Close the gear room in the side of a robot's wrist against oil leaking out and wash water getting in. The room's flat rim is 12 mm wide and its outer edge runs round two circles, radius 111 mm at the origin and 85 mm at x = −260; M5 threads, 12 mm deep, lie at radius 105 at 0°, ±48° and ±96°, at (−140, ±91.5), and round the second centre at radius 79 at ±96° and ±152°. Gears turn within radius 53 of both centres and within 83 of x = −130, screw heads inside reach to 1 mm below the rim, a cloth sleeve lies 20 mm outside it, oil is filled here through an M16 × 1.5 plug, and 600 are needed a year.

Screw heads 1 mm below the rim allow no ribs or spigot inside, so the cover is a flat plate. Its edge follows the rim's outer edge, and sealant on the 12 mm joint keeps oil in.

The plug decides the thickness: 6 mm gives M16 × 1.5 four full turns without a welded boss. The same 6 mm stays flat between screws that are up to 130 mm apart. With plug and screw heads it stands well inside the 20 mm to the cloth.

The filler sits at (−45, 62). From there the nearest gear circle is 14 mm beyond the plug's edge, so its end, which reaches a few millimetres inside, touches nothing.

Aluminium 5052 keeps weight off the wrist and resists wash water. A laser cuts the outline and the eleven 5.5 mm holes in one go. Only the filler's thread needs a second step, in a jig.

The model, in CadQuery:

```python
"""Cheek cover."""

import math
import cadquery as cq

CLEAR = {3: 3.4, 4: 4.5, 5: 5.5, 6: 6.6, 8: 9, 10: 11, 12: 13.5, 16: 17.5, 20: 22, 24: 26}


def polar(r, angle, x=0, y=0):
    return x + r * math.cos(math.radians(angle)), y + r * math.sin(math.radians(angle))


def strap(first, second):
    """The outline round two circles (x, radius) on the X axis, the first to the right."""
    (x0, r0), (x1, r1) = first, second
    angle = 180 - math.degrees(math.acos((r0 - r1) / (x0 - x1)))
    return (
        cq.Workplane("XY")
        .moveTo(*polar(r0, -angle, x0))
        .threePointArc((x0 + r0, 0), polar(r0, angle, x0))
        .lineTo(*polar(r1, angle, x1))
        .threePointArc((x1 - r1, 0), polar(r1, -angle, x1))
        .close()
    )


PLUG_M = 16
MODULE = 2.5
CHEEK_GEAR, IDLER = 40, 64  # teeth
CROSS_U = MODULE * (CHEEK_GEAR + IDLER)
COVER_T = 6
CHEEK = ((0, 111), (-CROSS_U, 85))
COVER_SCREWS = (
    [polar(105, a) for a in (0, 48, -48, 96, -96)]
    + [(-140, 91.5), (-140, -91.5)]
    + [polar(79, a, -CROSS_U) for a in (96, -96, 152, -152)]
)
COVER_PLUG = [(-45, 62)]


def make_cheek_cover():
    screws = cq.Workplane("XY").pushPoints(COVER_SCREWS).circle(CLEAR[5] / 2).extrude(COVER_T)
    plug = cq.Workplane("XY").pushPoints(COVER_PLUG).circle(PLUG_M / 2).extrude(COVER_T)
    return strap(*CHEEK).extrude(COVER_T).cut(screws).cut(plug)


result = make_cheek_cover()
```
